Please design the rotating point of a live lathe centre. It enters 60 degree centre holes with mouths up to 20 mm and turns with the work at up to 4,000 rpm.

Take the front face of the ball bearing's inner ring as datum.

Toward the work:
- shaft seal for a 25 mm shaft, from 0.4 to 7.4 mm
- cover with a 26 mm bore, from 7.4 to 9.9 mm; the point must reach at least 25 mm beyond it

Toward the tail:
- inner ring, 20 mm bore, 1 mm corners, 0 to 14 mm, to be a tight fit
- loose spacer to 15.5 mm
- thrust washer, 20 mm bore, to 20.3 mm, pushed on by hand
- fixed washer, 22 mm bore, 24.7 to 29.5 mm
- housing bore, 17 mm, to 73.5 mm
- needles without an inner ring, for a 12 mm shaft, 75 to 85 mm; the cup may sit 2.5 mm deeper
- end of the housing's bore at 89.5 mm

The work presses 34 mm ahead of the datum with 2,450 N across and 4,000 N along the axis. Grit and coolant reach the point. We build 5,000 a year.

Needles running directly on the shaft, and a point that will be reground, both call for steel that is hard right through. I use O1 tool steel, turned from bar, hardened and ground.

The 60 degree cone grows to 25 mm, and the same diameter continues as the seal's track. Its rear face is the shoulder for the inner ring. Thrust presses there on the ring between 22 and 25 mm, about 111 mm², so 4,000 N gives 36 N/mm². An undercut with a 0.6 mm radius lets the wheel grind up to the shoulder and clears the ring's corner.

The journal is 20.013 mm for a press fit, then 20 mm for the hand-fitted washer. The stem is 16.5 mm, as thick as the 17 mm bore allows with 0.25 mm a side. The needles carry about 1,380 N, which bends the stem's front end to 160 N/mm².

The race is 12.01 mm and long enough for a deeper cup. It ends in a cone that leads into the needles. A centre hole in the tail supports turning and grinding.

The part in build123d (millimetres):

```python
"""Spindle. z runs from the tip toward the tail; the brief's datum, the inner ring's front face, is at z = 40."""

from math import radians, tan
from build123d import *

BODY_AT = 35  # from the tip to the head's mouth
RADIAL_BORE = 20
RADIAL_W = 14
PRELOAD_SET = 0.1  # the cap pushes the outer ring so far past the inner: 600 N of preload
THRUST_BORE = 20  # bore of the shaft washer
THRUST_H = 14  # height
NEEDLE_BORE = 12  # shaft diameter, inside the needles
NEEDLE_L = 10  # width
CAP_SPIGOT = 5.5
CAP_GAP = 0.4  # the seam: the flange stays clear of the head, by 0.1 with the narrowest bearings
RELIEF_W = 2
SPACER_W = 1.5
CENTRE_D, CENTRE_ANGLE = 4.25, 60  # DIN 332-A 2 x 4.25 in the tail, for turning and grinding
CENTRE_PILOT_D, CENTRE_PILOT_L, DRILL_ANGLE = 2, 4, 140
RADIAL_Z = CAP_SPIGOT - CAP_GAP - PRELOAD_SET
FLOOR_Z = RADIAL_Z + RADIAL_W + SPACER_W + THRUST_H
SHANK_BORE = 17
NEEDLE_Z = 80  # the needle bearing sits deep in the shank
NEEDLE_SEAT_END = NEEDLE_Z + NEEDLE_L + RELIEF_W + 0.5
POINT_D, POINT_ANGLE = 25, 60  # for DIN 332 centre holes
TIP_D = 0.6  # a land in place of a needle tip
SHOULDER_Z = BODY_AT + RADIAL_Z
JOURNAL_D, JOURNAL_END = RADIAL_BORE + 0.013, SHOULDER_Z + RADIAL_W  # m5: the inner ring is 0.008 to 0.023 tight
WASHER_SEAT_D, WASHER_SEAT_END = THRUST_BORE, 63  # j6: the shaft washer is pushed on
UNDERCUT_D, UNDERCUT_W, UNDERCUT_RAMP, UNDERCUT_R = 19.4, 2.5, 1, 0.6  # DIN 509 E
RACE_D = NEEDLE_BORE + 0.01  # the needles' circle is 0.016 or more oversize; matched to it for 0.004 to 0.008 of play
RACE_START = BODY_AT + NEEDLE_Z - 2
STEM_D, STEM_START, STEM_END = SHANK_BORE - 0.5, BODY_AT + FLOOR_Z - 0.5, RACE_START - 5  # ground, as thick as the bore allows
RACE_LEAD_L, RACE_LEAD_D = 2, 11
SPINDLE_L = BODY_AT + NEEDLE_SEAT_END + 1  # the race covers the needles wherever the cup sits


def cone_l(d, angle):
    """Length over which a cone of that included angle narrows by d."""
    return d / 2 / tan(radians(angle / 2))


def half(*corners):
    """Corners of a half section, from (diameter, z)."""
    return [(d / 2, z) for d, z in corners]


def rim(piece, d, z):
    """The circular edge of diameter d at z."""
    circles = piece.edges().filter_by(GeomType.CIRCLE)
    return min(circles, key=lambda e: abs(e.radius - d / 2) + abs(e.arc_center.Z - z))


POINT_L = cone_l(POINT_D - TIP_D, POINT_ANGLE)


def centre_hole(end):
    """Corners of the half section of a centre hole in the face at z = end."""
    return half((0, end), (0, end - CENTRE_PILOT_L - cone_l(CENTRE_PILOT_D, DRILL_ANGLE)), (CENTRE_PILOT_D, end - CENTRE_PILOT_L),
                (CENTRE_PILOT_D, end - cone_l(CENTRE_D - CENTRE_PILOT_D, CENTRE_ANGLE)), (CENTRE_D, end))


with BuildPart() as spindle:
    with BuildSketch(Plane.XZ):  # point, undercut, journal, stem and needle race
        Polygon(*half((0, 0), (TIP_D, 0), (POINT_D, POINT_L), (POINT_D, SHOULDER_Z),
                      (UNDERCUT_D, SHOULDER_Z), (UNDERCUT_D, SHOULDER_Z + UNDERCUT_W - UNDERCUT_RAMP),
                      (JOURNAL_D, SHOULDER_Z + UNDERCUT_W), (JOURNAL_D, JOURNAL_END),
                      (WASHER_SEAT_D, JOURNAL_END + SPACER_W / 2), (WASHER_SEAT_D, WASHER_SEAT_END),
                      (STEM_D, STEM_START), (STEM_D, STEM_END),
                      (RACE_D, RACE_START), (RACE_D, SPINDLE_L - RACE_LEAD_L),
                      (RACE_LEAD_D, SPINDLE_L), (0, SPINDLE_L)), align=None)
        Polygon(*centre_hole(SPINDLE_L), align=None, mode=Mode.SUBTRACT)
    revolve(axis=Axis.Z)
    fillet(rim(spindle, UNDERCUT_D, SHOULDER_Z), UNDERCUT_R)

result = spindle.part
```
